- Design the turning floor of a potato peeler: it tumbles 15 kg against an abrasive wall and sweeps peel off the fixed floor below.
- Heights are from that fixed floor. The wall's radius is 234.5 mm; keep 3 to 6 mm from it.
- The outlet's sill is at 47. A 2 mm abrasive coat goes on the disc's top.
- Shaft: 24.9 mm across with a 118° point, cut flat 14 mm across at 66. A 10 x 60 mm cross pin at 31 drives it.
- Keep clear of the bearing flange (radius 55, up to 17), a rubber slinger (radius 32, up to 20) and a rinse nozzle (6 high, 195 mm from the axis).
- 300 N down, 35 N m, about 320 rpm.
- The cook lifts it out every evening without tools, by a knob with an M8 stud.
- Yearly need: 300.

Humps, hub and sweepers in one washable piece call for a casting. At 300 a year a sand pattern is enough, in A356 aluminium, which is light to lift. The plate is 6 mm thick, and upright faces have at least 2° of draft.

The disc is 460 mm across, 4.5 mm from the wall. Its face lies at 45, so the coat comes level with the sill. Three humps, 130 mm wide and 16 mm high, lift the batch and roll it over.

Between them, underneath, three sweepers reach down to 10 mm above the floor. That clears the nozzle by 4 mm. They start 62 mm from the axis, outside the bearing flange.

The 64 mm hub is bored 25 mm and sits on the shaft's point. Its slot is about 11 to 12 mm wide, and its mouth flares to 20 mm so that it finds the pin. The slot's roof stays 1.5 mm above the pin, so the weight rests on the point alone. Bore and knob hole are machined after casting.

CAD program (CadQuery, mm):

```python
"""Peeling disc."""

from math import radians, sqrt, tan
import cadquery as cq

JOURNAL = 25
BEARING_Z = 420
SHAFT_TOP = 125
PIN_D = 10
PIN_Z = 90
DISC_R, DISC_T, DISC_TOP = 230, 6, 524
HUB_D, HUB_FOOT, HUB_TOP, HUB_DRILL, SLOT_W, SLOT_LEAD = 64, -22, 36, JOURNAL - 0.2, 12, 4
POINT, POINT_R = tan(radians(31)), 7  # the disc sits on the shaft's 118 degree point
HUB_BORE_TOP = BEARING_Z + SHAFT_TOP - DISC_TOP - (HUB_DRILL / 2 - POINT_R) * POINT
SLOT_TOP = BEARING_Z + PIN_Z + PIN_D / 2 + 1.5 - DISC_TOP
HUMPS, HUMP_AT, HUMP_D, HUMP_H, SWEEPER_H, SWEEPER, DRAFT = 3, 145, 130, 16, 29, (62, 223), 2


def revolved(*points):
    """A round body, from its half section as (r, z)."""
    return cq.Workplane("XZ").polyline(points).close().revolve()


def hump():
    radius = ((HUMP_D / 2) ** 2 + HUMP_H**2) / (2 * HUMP_H)
    x = HUMP_D / 4
    return (
        cq.Workplane("XZ")
        .lineTo(0, HUMP_H)
        .threePointArc((x, HUMP_H - radius + sqrt(radius**2 - x**2)), (HUMP_D / 2, 0))
        .close()
        .revolve()
        .translate((HUMP_AT, 0, 0))
    )


def sweeper():
    outline = cq.Sketch().rect(SWEEPER[1] - SWEEPER[0], DISC_T + 1).vertices().fillet(3)
    return (
        cq.Workplane("XY", origin=((SWEEPER[0] + SWEEPER[1]) / 2, 0, -DISC_T))
        .placeSketch(outline)
        .extrude(-SWEEPER_H, taper=DRAFT)
    )


def make_disc_casting():
    """z = 0 is the face that takes the grit."""
    disc = revolved(
        (0, HUB_FOOT), (HUB_D / 2, HUB_FOOT), (HUB_D / 2 + 1, -DISC_T), (DISC_R, -DISC_T),
        (DISC_R - DISC_T * tan(radians(DRAFT)), 0), (HUB_D / 2, 0), (HUB_D / 2 - 2, HUB_TOP), (0, HUB_TOP),
    )
    disc = (
        disc.edges("%CIRCLE")
        .filter(lambda e: e.radius() < HUB_D and e.Center().z > HUB_FOOT + 1)
        .fillet(5)
    )

    blade = sweeper()
    for i in range(HUMPS):
        disc = disc.union(blade.rotate((0, 0, 0), (0, 0, 1), (180 + 360 * i) / HUMPS))
    disc = (
        disc.edges()
        .filter(lambda e: abs(e.Center().z + DISC_T) < 0.01 and e.Center().Length > HUB_D / 2 + 15)
        .fillet(3)
    )

    dome = hump()
    for i in range(HUMPS):
        disc = disc.union(dome.rotate((0, 0, 0), (0, 0, 1), 360 * i / HUMPS))

    # it drops over the drive pin, which its flared mouth finds
    foot = SLOT_W / 2
    top = foot - (SLOT_TOP - HUB_FOOT) * tan(radians(DRAFT))
    slot = (
        cq.Workplane("XZ")
        .polyline([(-foot, HUB_FOOT), (foot, HUB_FOOT), (top, SLOT_TOP), (-top, SLOT_TOP)])
        .close()
        .extrude(HUB_D / 2 + 5, both=True)
        .edges("|Y and >Z")
        .fillet(3)
    )
    mouth = foot + SLOT_LEAD
    throat = mouth - (SLOT_LEAD + 1)
    flare = (
        cq.Workplane("XZ")
        .polyline([
            (-mouth, HUB_FOOT), (mouth, HUB_FOOT),
            (throat, HUB_FOOT + SLOT_LEAD + 1), (-throat, HUB_FOOT + SLOT_LEAD + 1),
        ])
        .close()
        .extrude(HUB_D / 2 + 5, both=True)
    )
    return disc.cut(slot).cut(flare)


r, drill = JOURNAL / 2, HUB_DRILL / 2
bore = revolved(
    (0, HUB_FOOT), (r, HUB_FOOT), (r, HUB_BORE_TOP - 0.5), (drill, HUB_BORE_TOP - 0.5),
    (drill, HUB_BORE_TOP), (0, HUB_BORE_TOP + drill * POINT),
)
disc = make_disc_casting().cut(bore)
disc = disc.faces(">Z").workplane(origin=(0, 0, 0)).hole(8)  # for the knob

result = disc
```
